The motor case of a cement mixer hangs from a fixed bearing sleeve, and this part connects the two. The sleeve is 63.5 mm across and 50.8 mm long, with its axis horizontal. The case's flat back stands square to that axis, 19.6 mm beyond the sleeve's end, and takes two M8 bolts 57 mm above the axis and 92 mm to either side. Case and motor weigh about 200 N, with their centre some 120 mm out from the case's back; other brackets steady the bottom. The bolts are put in from the sleeve's side.

A folded angle does this in one piece: a flat base welded along the sleeve's crest, and an upright that the case bolts to. It is laser cut from 3.04 mm mild steel and bent once at an inside radius of one thickness.

The base runs 43 mm back from the case's face, so 23.4 mm of it lies on the sleeve for welding. The part is 220 mm wide to reach both bolts.

The sleeve supports only the middle, so each bolt hangs 100 N on a 92 mm arm. The 42.25 mm upright acts as the beam: 9,200 Nmm / 904 mm³ is about 10 MPa, where a flat strip would sag. The 9 mm holes sit 25.25 mm above the base's underside, well clear of the bend.

The part in CadQuery (millimetres):

```python
"""Case shelf. The base's underside lies on z = 0, the sleeve's crest, 31.75 above its axis; the case's back lies on y = 0."""

import cadquery as cq

SHEET = 3.04
M8_HOLE = 9
DRIVE_SLEEVE = 63.5
CASE_X = 497
SHELF_W, SHELF_X, SHELF_TOP, SHELF_BOLTS = 220, 454, 74, ((-92, 57), (92, 57))

width = SHELF_W
base = CASE_X - SHELF_X
rise = SHELF_TOP - DRIVE_SLEEVE / 2
holes = [(y, z - DRIVE_SLEEVE / 2) for y, z in SHELF_BOLTS]

bracket = (
    cq.Workplane("YZ")
    .moveTo(-base, 0)
    .lineTo(-2 * SHEET, 0)
    .tangentArcPoint((0, 2 * SHEET), relative=False)
    .lineTo(0, rise)
    .lineTo(-SHEET, rise)
    .lineTo(-SHEET, 2 * SHEET)
    .tangentArcPoint((-2 * SHEET, SHEET), relative=False)
    .lineTo(-base, SHEET)
    .close()
    .extrude(width / 2, both=True)
)
bracket = bracket.edges("|Z and <Y").fillet(5)
bracket = bracket.edges("|Y and >Z").fillet(5)
bracket = bracket.cut(
    cq.Workplane("XZ").pushPoints(holes).circle(M8_HOLE / 2).extrude(SHEET)
)

result = bracket
```
